- Root of a drone's front arm: it holds the arm tube and turns in a fork on the frame.
- Folds 120° clockwise seen from above, and must lock open and folded.
- Datum: pivot axis at mid-height, u outward along the open arm, w to its left, z up.
- Fork slot: 14 mm high, floor at u = -23.5.
- Pivots: two separate 4 mm pins from above and below, in bronze bushes of 6 mm with 8 x 0.5 flanges. They end 3.5 from mid-height.
- Lock pin at u = -11: two 7 mm collars on a 4 mm waist. Pushed down 3.3 mm, it shows the waist.
- Fixed 2.5 mm stop dowel at (-15, -6.5).
- Carbon tube of 16 mm; its axis starts at u = 16.5 and rises 13°.
- Three 2 mm motor leads run from fork to tube across the pivot axis.
- Thrust gives 2.5 N m upward, a knock 9 N m sideways.
- 200 a year.

The leads have to cross the pivot axis, so the socket ends in two separate ears. Each is 3 mm thick. They measure 12.9 mm overall, and 6.9 mm stays open between them.

Behind the pivot, each ear has a finger that forms a keyhole. A 7 mm collar fills it and locks the arm; the 4 mm waist slips out through the opening. The sideways load puts 9,000 / 11 = 820 N on the pin, shared by both ears. The finger stops 0.15 mm past the locked position, so that the pin always drops in. A 7.1 mm notch catches the collars at 120°.

The tube is bonded into a 16.1 mm bore, 19.5 mm deep, in a 19 mm sleeve, and cross-pinned. The sleeve widens to 23 mm at its root, where it meets the ears. A 6.8 mm way leads the wires into the tube.

I mill it from 7075, for thin ears under concentrated loads, and anodise it.

CAD program (OpenSCAD, mm):

```openscad
// Arm socket cw.

$fn = 96;

DIHEDRAL = 13;
FOLD = 120;
PARK_PLAY = 0.1;
GLUE = 0.1;
LEAD_IN = 0.3;
BUSH_D = 6;
EAR_R = 8.5;
EAR_T = 3;
EAR_H = 12.9;
EAR_ROOT = 9.5;
LOCK_U = -11;
LOCK_D = 7;
// the keyhole's finger
HOOK_U = -20.5;
HOOK_IN = -13.3;
HOOK_R = 5;
OVERRUN = 0.15; // between finger and stop dowel when locked, so that the lock pin always drops in
STOP_D = 2.5;
STOP_W = 6.5;
KINK_U = 16.5; // the tube's axis rises from here
FLARE_D = 23;
FLARE_AT = 3;
FLARE_L = 11;
SLEEVE_D = 19;
SLEEVE_L = 23;
SLEEVE_FLOOR = 3.5;
LEAD_WAY = 6.8;
TUBE_D = 16;
CROSS_HOLE = 2.05;
CROSS_PIN_IN = 11;

FAR = 200;
eps = 0.01;

// A clockwise quarter circle round (x, y), from the given angle.
function corner(x, y, r, from) =
    [for (i = [0:24]) let (a = from - i * 90 / 24) [x + r * cos(a), y + r * sin(a)]];

// Places its children in the arm: z along the tube.
module along_tube() {
    translate([KINK_U, 0, 0]) rotate([0, 90 - DIHEDRAL, 0]) children();
}

// Chamfers the mouth of a hole that runs along -z from the origin.
module lead_in(d) {
    translate([0, 0, -LEAD_IN])
        cylinder(h = LEAD_IN + eps, r1 = d / 2, r2 = d / 2 + LEAD_IN + eps);
}

// The socket's ears: round the pivot, with the finger that forms the keyhole and meets the stop dowel,
// and the notch that locks the arm at its parked angle.
module ear_plan() {
    flank = STOP_W - STOP_D / 2 - OVERRUN;
    notch = LOCK_U * [cos(FOLD), -sin(FOLD)]; // the lock pin's place beside the folded arm
    difference() {
        union() {
            polygon(concat(
                [[KINK_U + eps, -EAR_R]],
                corner(HOOK_U + HOOK_R, -EAR_R + HOOK_R, HOOK_R, 270),
                corner(HOOK_U + 0.5, flank - 0.5, 0.5, 180),
                corner(HOOK_IN - 0.5, flank - 0.5, 0.5, 90),
                [[HOOK_IN, 0], [0, 0], notch, [notch.x, EAR_R], [KINK_U + eps, EAR_R]]
            ));
            circle(EAR_R);
        }
        translate(notch) circle(d = LOCK_D + PARK_PLAY);
    }
}

module sleeve() {
    intersection() {
        along_tube() rotate_extrude() polygon([
            [0, SLEEVE_L],
            [SLEEVE_D / 2 - 0.5, SLEEVE_L],
            [SLEEVE_D / 2, SLEEVE_L - 0.5],
            [SLEEVE_D / 2, FLARE_L],
            [FLARE_D / 2, FLARE_AT],
            [FLARE_D / 2, -FLARE_AT],
            [0, -FLARE_AT]
        ]);
        translate([KINK_U, -FAR / 2, -FAR / 2]) cube(FAR);
    }
}

difference() {
    union() {
        sleeve();
        linear_extrude(EAR_H, center = true) mirror([0, 1]) ear_plan();
    }

    // between the ears
    translate([EAR_ROOT - FAR, -FAR / 2, EAR_T - EAR_H / 2])
        cube([FAR, FAR, EAR_H - 2 * EAR_T]);

    // pivot and lock pin
    cylinder(h = FAR, d = BUSH_D, center = true);
    for (side = [0, 180])
        rotate([side, 0, 0]) translate([0, 0, EAR_H / 2]) lead_in(BUSH_D);
    translate([LOCK_U, 0, 0]) cylinder(h = FAR, d = LOCK_D, center = true);

    // tube, leads and cross pin
    along_tube() {
        translate([0, 0, SLEEVE_FLOOR]) cylinder(h = FAR, d = TUBE_D + GLUE);
        translate([0, 0, SLEEVE_L]) lead_in(TUBE_D + GLUE);
        translate([0, 0, SLEEVE_FLOOR + CROSS_PIN_IN]) rotate([0, 90, 0])
            cylinder(h = FAR, d = CROSS_HOLE, center = true);
    }
    rotate([90, 0, 90]) cylinder(h = KINK_U + SLEEVE_FLOOR + 2, d = LEAD_WAY);
}
```
